- Closes one slot of a motor's stator after winding, and separates the two coils in it, which belong to different phases on a 380 V supply.
- Datum: the shaft axis, with the slot centred on +x.
- The slot's mouth is 2.5 mm wide and ends at x = 36.3. From there the iron slopes to (37.6, ±4.9).
- A film liner covers those slopes with two flaps; its inner face is 0.35 mm off the iron. The liner is 113 mm long and its back lies at x = 54.4.
- The coils leave a gap 2.1 mm wide along the centre plane. Their inner faces run from (39.1, ±1.1) to (38.1, ±4.7).
- It slides in from one end and is then soaked in resin.
- Heat up to 130 °C.
- Twelve slots per motor: 72,000 a year.

One constant section does both jobs, so the wedge is cut from an extruded profile of PBT-GF30, an insulator stiff enough to push in from the end. It is as long as the liner, 113 mm.

The section is a T. Its head is 7.3 mm wide and shuts the 2.5 mm mouth from inside. It follows the slopes 0.05 mm off the liner and laps each flap by 2.4 mm, so no wire sees bare iron at the mouth. Its outer faces lie along the coils' inner faces, which hold it in place.

The stem is 1.8 mm thick in the 2.1 mm gap, about 0.16 mm free on each side for sliding; the resin fills that later. It runs out to x = 53.8, just short of the liner's back, so the two phases are parted over their full depth. Corners are rounded by 0.3 mm and the stem's tip by 0.6 mm, so that they don't catch the film.

The part in CadQuery (millimetres):

```python
"""Slot wedge."""

import math
import cadquery as cq

STACK = 105
SLOTS = 12
TOOTH_W = 10
TOOTH_FOOT = 37.6
SLOT_MOUTH = 2.5
SLOT_LIP = 36.3
LINER_T, LINER_PLAY, LINER_OUT = 0.25, 0.1, 4  # the resin fills the play; the liner stands out of the iron by the creepage distance of 400 V
LINER_FLAP, WEDGE_FOOT, WEDGE_STEM, WEDGE_TIP = 3.6, 1.2, 1.8, 53.8  # flap and foot count along the tooth's shoe
COIL_IN = 38
GLUE = 0.05


def turn(point, degrees):
    """The point turned about the shaft."""
    c, s = math.cos(math.radians(degrees)), math.sin(math.radians(degrees))
    return (point[0] * c - point[1] * s, point[0] * s + point[1] * c)


HALF_PITCH = 180 / SLOTS
SHOE_FOOT, SHOE_LIP = turn((TOOTH_FOOT, TOOTH_W / 2), -HALF_PITCH), (SLOT_LIP, -SLOT_MOUTH / 2)
SHOE_ANGLE = math.degrees(math.atan2(SHOE_LIP[1] - SHOE_FOOT[1], SHOE_LIP[0] - SHOE_FOOT[0]))


def on_shoe(along, inset):
    """A point in the slot about +x: so far along the tooth's shoe from its foot, and so far off the iron."""
    x, y = turn((along, -inset), SHOE_ANGLE)
    return (SHOE_FOOT[0] + x, SHOE_FOOT[1] + y)


def both_sides(half):
    return [*half, *[(x, -y) for x, y in half[::-1]]]


LINER_L = STACK + 2 * LINER_OUT


def wedge_corners():
    """The wedge's section about +x: its head laps both flaps of the liner and shuts the mouth, and its stem parts the two phases."""
    inset = LINER_PLAY + LINER_T + GLUE
    foot = on_shoe(WEDGE_FOOT, inset)
    under_coil = lambda y: ((COIL_IN + y * math.sin(math.radians(HALF_PITCH))) / math.cos(math.radians(HALF_PITCH)), y)
    return both_sides([on_shoe(LINER_FLAP, inset), foot, under_coil(foot[1]), under_coil(-WEDGE_STEM / 2), (WEDGE_TIP, -WEDGE_STEM / 2)])


r = 0.3
wedge = (
    cq.Workplane("XY")
    .polyline(wedge_corners())
    .close()
    .extrude(LINER_L)
    .edges("|Z")
    .edges("not >X")
    .fillet(r)
    .edges("|Z")
    .edges(">X")
    .fillet(2 * r)  # the stem's tip
)

result = wedge
```
